A small catch in a caulking gun must be pressed up against a toothed rod, at its edge 19.3 mm from its pin, with at least 1.5 N. The pin is 4.5 mm thick, and the catch's ears leave 14.8 mm between them along it. With the edge on the rod's round side, the catch slopes up 41° toward the front. Measured square to that slope, the underside of its web lies 4 mm below the pin's axis and starts 6.5 mm ahead of it. A fixed 4.5 mm rivet, 12.5 mm straight below the pin, can take the reaction. The catch drops and rises 4° at every tooth, some 45 times per cartridge. Dust and damp get in; 200,000 are needed each year.

The pin is there already, so a torsion spring coiled on it needs no seat of its own. I use 0.8 mm spring wire at 3 mm mean radius. The 5.2 mm inside leaves the coil free on the pin.

One leg hooks across under the web, so it can't slip off sideways. The other runs straight and lies against the fixed rivet, with a few millimetres to spare past it. The coil has about 5.4 turns and is 7.8 mm long, well inside the ears.

Its rate is Ed⁴/(64DN) = 41 N mm per radian. Fitted 65° from its free shape, it gives 46 N mm, or 2.4 N at the edge. The 4° of movement hardly changes that. The bending stress is 32M/(πd³) = 915 MPa, which suits hard spring wire under many small movements. It is coiled on a wire former, stress relieved and blackened.

The part in FreeCAD (millimetres):

```python
"""Holding spring, drawn as fitted. It is coiled with 65° less wrap, 5.2 turns in all, and wound up to this shape when it is put in.

The origin is on the pin's axis, at the middle of the coil. x runs along the pin, y down, square to the catch's web, and z to the rear along the web.
"""

import FreeCAD as App
import Part
from FreeCAD import Vector
from math import asin, atan2, cos, degrees, dist, radians, sin

HOLD_PIN = (20, -14)
STOP_PIN = (20, -26.5)
ROD_D = 6.5
PAWL_T = 1.5
WEB_DROP = 2.5
WEB_START = 6.5
HOLD_PAWL = (19.3, 14, 17.8)
PIN_D = 4.5
HOLD_COIL = (0.8, 3, 5, 1.3, 65)
TOE_R = 1.2
TOE_SET = 1.2
CROSS_L = 4


def bearing(start, end):
    return degrees(atan2(end[1] - start[1], end[0] - start[0])) % 360


def pawl_slope(pin, pawl):
    """Slope of a pawl's web, with its edge on the round side of the rod."""
    return degrees(asin((-ROD_D / 2 - pin[1]) / pawl[0]) + asin(WEB_DROP / pawl[0]))


def polar(angle, length, x=0):
    """Point around the coil's axis, which lies along x; angles run from +z towards -y."""
    return Vector(x, -length * sin(radians(angle)), length * cos(radians(angle)))


def tangent_arc(start, tangent, end):
    """Arc from start to end that leaves start along the unit vector tangent."""
    chord = end - start
    to_middle = tangent + chord * (1 / chord.Length)
    middle = start + to_middle * (chord.dot(chord) / (2 * to_middle.dot(chord)))
    return Part.Arc(start, middle, end).toShape()


def pawl_spring(coil, pin, pawl, anchor, miss, end):
    """Centre line; the coil lies along x. One leg hooks across under the web; the other passes its anchor at a distance."""
    wire, radius, turns, pitch, _ = coil
    under = -WEB_DROP - PAWL_T - wire / 2
    knee = (-WEB_START, under + TOE_R)
    reach, span = dist((0, 0), knee), dist(pin, anchor)
    first = bearing((0, 0), knee) + degrees(asin((radius + TOE_R) / reach))
    second = bearing(pin, anchor) + pawl_slope(pin, pawl) - degrees(asin((radius + miss) / span))
    wrap = 360 * turns + 180 + first - second
    x, y, z = pitch * wrap / 720, -under, -WEB_START - TOE_SET

    edges = [Part.LineSegment(Vector(x - TOE_R - CROSS_L, y, z - TOE_R), Vector(x - TOE_R, y, z - TOE_R)).toShape()]

    def feed(point):
        last = edges[-1]
        edges.append(Part.LineSegment(last.valueAt(last.LastParameter), point).toShape())

    def bend(point):
        last = edges[-1]
        edges.append(tangent_arc(last.valueAt(last.LastParameter), last.tangentAt(last.LastParameter), point))

    # hooked leg
    bend(Vector(x, y, z))
    feed(Vector(x, y, -WEB_START))
    bend(Vector(0, -knee[1], knee[0]) + polar(first + 90, TOE_R, x))
    angle = first - 90
    feed(polar(angle, radius, x))

    # coil: each half turn climbs, the short arc after it lies flat
    halves = int(wrap / 180)
    for _ in range(halves):
        angle -= 180
        x -= pitch * wrap / 360 / halves
        bend(polar(angle, radius, x))
        angle -= wrap / halves - 180
        bend(polar(angle, radius, x))

    # straight leg
    leg = (span**2 - (radius + miss) ** 2) ** 0.5 - TOE_R + end
    feed(polar(angle, radius, x) + polar(second, leg))
    return Part.Wire(edges)


HOLD_SPRING = pawl_spring(HOLD_COIL, HOLD_PIN, HOLD_PAWL, STOP_PIN, (PIN_D + HOLD_COIL[0]) / 2, CROSS_L)  # lies on the stop rivet

section = Part.Wire(Part.Circle(HOLD_SPRING.Vertexes[0].Point, Vector(1, 0, 0), HOLD_COIL[0] / 2).toShape())
result = HOLD_SPRING.makePipeShell([section], True, False)
Part.show(result)
```
